- The fixed pivot on the idle side of a robot's elbow; the forearm's fork swings round it through a ball bearing.
- Datum: the outer face of the elbow's side plate.
- Side plate: 6 mm thick, with a 15 mm reamed hole. Nothing may stand out on its inner side.
- Bearing: 15 × 28 × 7. Its inner ring stands still and must not creep or slide off. Its outer ring floats in the fork plate.
- Fork plate: from 5 to 13 mm beyond the datum; the bearing should lie in its middle.
- Load: up to 700 N across the pivot, when the arm's twist drive pushes against a blocked forearm.
- Motion: 0 to 115 degrees, all day, indoors.
- 20 a year.

One small shaft has to fill a plate hole, space a bearing and hold its inner ring. I turn it from 303 stainless bar and grind only the bearing's seat.

The inner end is 14.96 mm across and 6 mm long, flush with the side plate, and is bonded in. An 18 mm collar stops it there. The collar is 5.5 mm long, which centres the 7 mm bearing in the 8 mm fork plate, and it is small enough to touch the inner ring alone.

The seat is ground to 15.005 mm for a light press, so the ring can't creep. A groove, 14.3 mm across and 1.1 mm wide, takes a standard circlip, with a 2 mm land beyond it.

The load acts 9 mm from the plate. At the 15 mm section there, 700 × 9 / 331 = 19 MPa, so stiffness and fit set the size, not strength.

The model, in CadQuery:

```python
"""Elbow stub. The idle bearing's inner ring is pressed on to the collar, and a circlip keeps it there."""

import cadquery as cq

LEAD_IN, FIT = 0.5, 0.04  # chamfers; the play of a pilot
SIDE_T = 6
ELBOW_BEARING, STUB_COLLAR = (15, 28, 7), (18, 5.5)
STUB_SEAT, STUB_GROOVE, STUB_END = 15.005, (14.3, 1.1), 2  # ground k5; the groove of a circlip DIN 471 15 x 1, and the land beyond it


def section(points):
    """A half section (radius, z), to revolve about z."""
    return cq.Workplane("XZ").polyline(points).close()


def stub_profile(stock=0):
    """From each end to the collar, which lies on z = 0; stock: what is left on the bearing's seat to grind."""
    r, seat, (collar, thick) = (ELBOW_BEARING[0] - FIT) / 2, STUB_SEAT / 2 + stock, STUB_COLLAR
    end = thick + ELBOW_BEARING[2] + STUB_GROOVE[1] + STUB_END
    return [(seat - LEAD_IN, end), (seat, end - LEAD_IN), (seat, thick), (collar / 2, thick)], [(r - LEAD_IN, -SIDE_T), (r, LEAD_IN - SIDE_T), (r, 0), (collar / 2, 0)]


(outer, inner), (floor, width), z = stub_profile(), STUB_GROOVE, STUB_COLLAR[1] + ELBOW_BEARING[2]
stub = section([(0, outer[0][1]), *outer, *inner[::-1], (0, -SIDE_T)]).revolve(360, (0, 0, 0), (0, 1, 0))
groove = section([(floor / 2, z), (floor, z), (floor, z + width), (floor / 2, z + width)]).revolve(360, (0, 0, 0), (0, 1, 0))

result = stub.cut(groove)
```
